- Covers the right shoulder of a pool robot and hides four screws. Service staff must be able to prise it off.
- Datum: middle plane x = 0, y forward, floor z = 0; mm.
- Below, it stands on the hull's rim at z 151.5: half width 170.5, ends at y -201 and 174.5, corner radii 102 rear and 42 front. The ends bow outward, at radii of 491.5 rear and 1231.5 front.
- Above, it meets the deck's upright wall at z 175: half width 141, ends at y -169 and 147, corner radii 70 and 22, bow radii 460 and 1200.
- Front and rear, it ends against the deck at x 63.8, flush with the deck's skin, which passes y -182.2 and 159.8 there at z 164.
- The deck's flange, z 149 to 151.5, has slots of 3.2 x 8.6 at (86.4, -171), (148.4, -30), (148.4, 45), (106.4, 151), and of 1.7 x 8.4 at (147, -100), (147, 115).
- Screws on bosses 14 across reach z 159 at (118, -159), (151.5, -70), (151.5, 28), (149.5, 131).
- Full sun, pool water. 30,000 a year.

The panel carries no load, but it lies in the sun and must come off without breaking. ASA keeps its colour outdoors, and moulding it in that colour saves painting.

It is one curved shell from the rear end round the side to the front end. The side wall is about 1.8 thick at the top and 2.6 at the bottom, bulges slightly at mid-height and clears the screw heads. A short upright land, 0.8 high, gives the lower edge a clean seam. Gaps of 0.35 along the top and 0.2 at the ends take up moulding tolerance.

Four hooks drop through the wide slots and catch 0.6 under the flange. On the long side an arm is about 1.9 thick and 20 long, so snapping in strains it only 0.4 % (1.5 x 1.9 x 0.6 / 20²). The backs of the barbs slope 45° from the flange, so a pull frees them as long as friction stays below tan 45° = 1. Backs of 30° would jam once it passes tan 30° = 0.58; the deck is ASA too, and ASA on ASA can reach 0.6 or more. The barbs' tips are at z 148.3, which leaves 0.1 of play under the flange. The lower edge lies shut on the rim and alone would give a blade no hold, so a notch 12 long and 2 high goes through the wall at y -30, level with a hook. Two plain tabs reach lower than the hooks, enter the narrow slots first and keep the barbs in their catches.

The model, in CadQuery:

```python
"""Right corner panel."""

import math
import cadquery as cq

WALL = 2.5
FINE = 0.6
SHUT_OFF = 3
RIM = (151.5, 170.5, -201, 174.5, 102, 42, 491.5, 1231.5)  # height, half width, rear, front, corner radius rear and front, bow radius rear and front
BAND = (164, 157.5, -186.5, 161.5, 88, 32, 478, 1220)
SHOULDER = (175, 141, -169, 147, 70, 22, 460, 1200)
TOP = (195, 88.5, -91, 101, 10, 10, 3000, 3000)
RIM_Z, SHOULDER_Z, TOP_Z = RIM[0], SHOULDER[0], TOP[0]
TRACK_OUT = 178
HOOK_W = 8
HOOK_T = 1.6
BARB = 0.6
FLANGE_Z = RIM_Z - WALL
BAR_HALF = 63.8
PANEL_LAND = 0.8
PANEL_HOOKS = [(85, -171), (147, -30), (147, 45), (105, 151)]
PANEL_TABS, TAB_W, TAB_T, PANEL_BARB_Z = [(147, -100), (147, 115)], 8, 2, FLANGE_Z - 0.7
PANEL_NOTCH = (-30, 12, 2)  # y, length, height


def polar(r, degrees, centre=(0, 0)):
    return centre[0] + r * math.cos(math.radians(degrees)), centre[1] + r * math.sin(math.radians(degrees))


def plan(row, inset, z):
    """A plan outline with bowed ends, round corners and straight sides."""
    half, rear, front = row[1] - inset, row[2] + inset, row[3] - inset
    corners = []
    for end, way, r, bow in ((rear, -1, row[4] - inset, row[6] - inset), (front, 1, row[5] - inset, row[7] - inset)):
        turn = math.degrees(math.asin((half - r) / (bow - r)))
        corner = polar(bow - r, way * (90 - turn), (0, end - way * bow))
        corners.append([polar(r, way * (90 - turn) * share, corner) for share in (1, 0.5, 0)])
    back, fore = corners
    back_left, fore_left = [[(-x, y) for x, y in arc] for arc in corners]
    return (
        cq.Workplane("XY", origin=(0, 0, z))
        .moveTo(*fore[2])
        .threePointArc(fore[1], fore[0])
        .threePointArc((0, front), fore_left[0])
        .threePointArc(fore_left[1], fore_left[2])
        .lineTo(*back_left[2])
        .threePointArc(back_left[1], back_left[0])
        .threePointArc((0, rear), back[0])
        .threePointArc(back[1], back[2])
        .close()
    )


def band(inset=0.0, low=RIM_Z):
    """The steep band between rim and shoulder."""
    land_z = RIM_Z + PANEL_LAND
    sections = [plan(RIM, inset, land_z), plan(BAND, inset, BAND[0]), plan(SHOULDER, inset, SHOULDER_Z)]
    slope = cq.Solid.makeLoft([section.val() for section in sections])
    return cq.Workplane(obj=slope).union(plan(RIM, inset, low).extrude(land_z - low))


def make_right_corner_panel():
    hooks = (
        cq.Workplane("XY", origin=(HOOK_T / 2, 0, SHOULDER_Z))
        .pushPoints(PANEL_HOOKS)
        .rect(HOOK_T + 0.6, HOOK_W + 0.6)
        .extrude(FLANGE_Z - 3.1 - SHOULDER_Z, taper=FINE)
    )
    # the barb's back slopes 45 degrees from the flange, so that it lets go when the panel is prised off
    barb = (
        cq.Workplane("XZ")
        .polyline([(0.5, FLANGE_Z + 0.6), (-BARB - 0.2, PANEL_BARB_Z), (-BARB - 0.2, PANEL_BARB_Z - 0.5), (0.5, FLANGE_Z - 3.1)])
        .close()
        .extrude(HOOK_W / 2 - 0.5, both=True)
    )
    barbs = cq.Workplane("XY").pushPoints(PANEL_HOOKS).eachpoint(lambda loc: barb.val().moved(loc))
    # they enter first, and keep the barbs in their catch
    tabs = (
        cq.Workplane("XY", origin=(0, 0, SHOULDER_Z))
        .pushPoints(PANEL_TABS)
        .rect(TAB_T, TAB_W)
        .extrude(FLANGE_Z - 4 - SHOULDER_Z, taper=FINE)
    )
    hooks = hooks.union(barbs).union(tabs).intersect(band(1.8, FLANGE_Z - 5))

    middle = (
        cq.Workplane("XY")
        .box(TRACK_OUT + BAR_HALF + 0.2, 420, TOP_Z - FLANGE_Z, centered=(False, True, False))
        .translate((-TRACK_OUT, 0, FLANGE_Z))
    )
    y, length, height = PANEL_NOTCH  # a blade goes in here to prise the panel off
    notch = (
        cq.Workplane("XY", origin=((BAND[1] + TRACK_OUT) / 2, y, RIM_Z))
        .rect(TRACK_OUT - BAND[1], length)
        .extrude(height, taper=SHUT_OFF)
    )
    return (
        band()
        .cut(band(3.6, FLANGE_Z))
        .cut(plan(SHOULDER, -0.35, FLANGE_Z).extrude(TOP_Z - FLANGE_Z))
        .cut(middle)
        .cut(notch)
        .union(hooks)
    )


result = make_right_corner_panel()
```
